A robot's lift column, a 100 × 80 mm aluminium box tube with 4 mm corners, is fixed at its foot and has to be steadied 374 mm higher up. Two upright side plates stand 62 mm to the left and right of the column's axis, and each has two M4 clearance holes there, 52 mm before and 52 mm behind that axis. When the robot leans forward with full hands, the column passes on a moment of 155 N·m, or about 415 N fore and aft at this height. The place is dry and hidden by covers, and 50 robots are built a year.

A flat frame round the column is the shortest path for 415 N into the side plates. It is 6 mm aluminium 6061-T6, laser cut to 124 × 120 mm, with an opening of 100.8 × 80.8 mm. Extruded tube of this size can be about 0.5 mm oversize, and an opening with only 0.1 mm all round a tube of true size would then be 0.3 mm too small. This one has 0.3 mm to spare over such a tube, so the frame slides on before it is welded there. Round a tube of true size the gap is 0.4 mm a side, and round one that is 0.5 mm undersize 0.65 mm, which the weld still bridges.

The screws enter the side edges. A 9 mm M4 thread needs a hole about 12 mm deep, and the strips beside the column are only 11.6 mm wide. The given screws, 52 mm before and behind the axis, run into the full-width front and rear bars instead. Those bars are 19.6 mm wide. Four screws share the load at about 104 N each.

At this volume a laser-cut blank, drilled and tapped in a jig, needs no other tooling.

The part in CadQuery (millimetres):

```python
"""Deck. Steadies the top of the outer column, whose axis stands at x = 0, y = 40; the robot's front is toward -y."""

import cadquery as cq

COLUMN_Y = 40
PITCH = {2: 0.4, 2.5: 0.45, 3: 0.5, 4: 0.7, 5: 0.8, 6: 1}
CHASSIS_X = 62
PLATE_T = 6
FLOOR_Z, SHELF_Z, DECK_Z = 88, 246, 462
CROSS_SCREWS = {FLOOR_Z: (-76, 16, 108), SHELF_Z: (-76, -16), DECK_Z: (-12, 92)}
TUBES = {"outer": (100, 80, 94, 494), "middle": (90, 70, 103, 502), "inner": (80, 60, 104, 508)}  # width, depth, from, to


def rounded(us, vs, r, thickness):
    """A rectangle between two values on each axis, with round corners."""
    return (
        cq.Workplane("XY")
        .center((us[0] + us[1]) / 2, (vs[0] + vs[1]) / 2)
        .rect(us[1] - us[0], vs[1] - vs[0])
        .extrude(thickness)
        .edges("|Z")
        .fillet(r)
    )


def tap(point, size, depth):
    """Metric threads; a blind one is drilled three pitches deeper."""
    core, deep = round(size - PITCH[size], 1), depth + 3 * PITCH[size]
    return (
        cq.Workplane("XY", origin=point)
        .polyline([
            (0, 0),
            (0, size / 2),
            (-depth, size / 2),
            (-depth, core / 2),
            (-deep, core / 2),
            (-deep - 0.3 * core, 0),
        ])
        .close()
        .revolve(360, (0, 0), (1, 0))
    )


width, depth = TUBES["outer"][:2]
grow = 0.4  # passes a tube that is 0.5 mm oversize
window = rounded(
    (-width / 2 - grow, width / 2 + grow),
    (COLUMN_Y - depth / 2 - grow, COLUMN_Y + depth / 2 + grow),
    4 + grow,
    PLATE_T,
)

deck = rounded((-CHASSIS_X, CHASSIS_X), (-20, 100), 2, PLATE_T).cut(window)
for y in CROSS_SCREWS[DECK_Z]:
    thread = tap((CHASSIS_X, y, PLATE_T / 2), 4, 9)
    deck = deck.cut(thread).cut(thread.mirror("YZ"))

result = deck
```
